A levelling field robot raises each wheel through a rocker: an actuator pushes one corner of it, and a shock absorber hangs from another. A rocker is a pair of equal plates, 20 mm apart, with the rods' eyes between them. Design the plate; eight are needed a year.

Positions from the fixed pivot, x outward and z up, with the body high:

- Actuator pin: x 68, z 52.
- Shock pin: x 97, z -34.
- All three pins are M8 bolts through clamped sleeves.
- The rocker turns 42° about its pivot.
- Load on the pair: up to 3.6 kN from the actuator, at its peak, nearly along x, and 2.4 kN from the shock, which at the end of the turn is square to the line from the plate's middle.
- The plates must not spread or buckle.
- Outdoors, dusty, in plain view.

Three pins and flat loads call for a flat plate. It is cut by laser from 8 mm 6061-T6, and the holes are drilled to 8.2 mm.

The outline is a star: three arms, 23 mm wide, run from a common middle to the pins. The actuator's arm is the worst loaded. Half of 3.6 kN at 48 mm gives 86 N m; in the shock's arm, half of 2.4 kN at 54 mm gives 65 N m. On a section 23 × 8 mm with a 6.6 mm hole, 86 N m is about 125 MPa, well under the roughly 240 MPa at which 6061-T6 yields. The real section is wider, since 34 mm radii fill the corners between the arms.

The 6.6 mm hole in the middle takes a screw and a spacer that tie the two plates together, where the pins alone would leave the longest free stretch. The plate is symmetric through its thickness, so one cut shape serves both sides of every rocker.

The model, in OpenSCAD:

```openscad
// Rocker plate, lying flat: x runs outward from the robot's middle and y is the
// height above the ground, so the pivot is at (269, 471).

$fn = 192;
eps = 0.01;

CLEAR_6 = 6.6;  // clearance hole, ISO 273
ROCKER_PIVOT = [269, 471];
ROCKER_PUSH = [337, 523];
ROCKER_SHOCK = [366, 437];
ROCKER_MID = [328, 476];
PLATE_T = 8;
PIVOT_HOLE = 8.2;
ARM_W = 23;
ARM_FILLET = 34;

module plate_holes(spots, d) {
    for (spot = spots)
        translate([spot.x, spot.y, -eps])
            cylinder(d = d, h = PLATE_T + 2 * eps);
}

eyes = [ROCKER_PIVOT, ROCKER_PUSH, ROCKER_SHOCK];

module star() {
    offset(r = -ARM_FILLET) offset(delta = ARM_FILLET)
        for (eye = eyes)
            hull() {
                translate(ROCKER_MID) circle(d = ARM_W);
                translate(eye) circle(d = ARM_W);
            }
}

module rocker() {
    difference() {
        linear_extrude(height = PLATE_T) star();
        plate_holes(eyes, PIVOT_HOLE);
        plate_holes([ROCKER_MID], CLEAR_6);
    }
}

rocker();
```
